Each rear wheel of a towing vehicle runs on a fixed axle, held at its outer end by the chassis side. This part holds the inner end.
- Datum: axle centre, y rearward and z up, in mm.
- Axle: 19.98 diameter, also seated in a 20 mm bore of the chassis side, 69 further out.
- A keeper bar in the axle's slot lies on the inner face, with two M6 screws at y ±20, z 18.2.
- Steel chassis around it: deck underside at z 152; rear face of a 40 mm square tube at y -90, just under the deck; rear plate at y 103. The floor is at z -75.
- Load: 610 N upward, and 610 N sideways when the tyres slide.
- Indoor floor dirt. 60 a year.

The side load decides the section, because it bends the plate across its thickness. Taken by the rear weld alone, 610 N × 103 mm acts on a section 182 mm high and 8 mm thick: 62,800/1,941 = 32 MPa. The deck weld helps further. Upward, the side load adds to the weight, because it acts at the floor, 75 mm below the axle. Over the 77 mm between the middles of this plate and the 8 mm chassis side, that is 610 × 75/77 = 594 N. The axle presses with only (610 + 594)/(20 × 8) = 7.5 MPa.

S235 welds to the chassis, and a laser-cut plate needs no tooling at 60 a year. It is welded to deck and rear plate and butts against the tube, so three edges follow those faces. The lower edge lies 30 mm below the axle centre, which leaves 20 mm of metal under the bore and 45 mm to the floor. The front edge slants down from 80 mm below the deck.

Welding would pull two finished bores out of line, so this one is reamed together with the chassis side's afterwards. Both are laser-cut at 18 mm, then drilled out in line and reamed to 20 mm, the size drawn. The keeper's M6 holes are tapped in the plate.

The part in build123d (millimetres):

```python
"""Axle plate, lying flat: x runs rearward and y up from the floor, with the axle centre at (830, 75)."""

from functools import cache
from build123d import *

SIDES = (-1, 1)
TAIL_Y = 945
DECK_Z = 235  # top of the deck
PLATE = 8
HEAVY = 12
FRAME_Z = 45  # lower edge
REAR_Y = TAIL_Y - HEAVY
CROSS_TUBE = 40
CROSS_Y = (460, 720)
REAR_WHEEL_D = 150
AXLE_Y, AXLE_Z = 830, REAR_WHEEL_D / 2
AXLE_BORE = 20
KEEPER = (64, 24, 5)  # the plate that holds an axle by its slot
KEEPER_FLAT = 6
KEEPER_PITCH = 40
KEEPER_Z = AXLE_Z + KEEPER_FLAT + 0.2 + KEEPER[1] / 2
KEEPER_SCREWS = [(AXLE_Y + side * KEEPER_PITCH / 2, KEEPER_Z) for side in SIDES]


def holes(d, points):
    """Round holes in the open sketch."""
    with Locations(*points):
        Circle(d / 2, mode=Mode.SUBTRACT)


@cache
def make_axle_plate():
    front = CROSS_Y[1] + CROSS_TUBE / 2
    with BuildPart() as plate:
        with BuildSketch():
            Polygon((front, DECK_Z - PLATE), (front, DECK_Z - PLATE - 2 * CROSS_TUBE), (AXLE_Y - CROSS_TUBE, FRAME_Z), (REAR_Y, FRAME_Z), (REAR_Y, DECK_Z - PLATE), align=None)
            holes(AXLE_BORE, [(AXLE_Y, AXLE_Z)])
            holes(6, KEEPER_SCREWS)  # M6
        extrude(amount=PLATE)
    return plate.part


result = make_axle_plate()
```
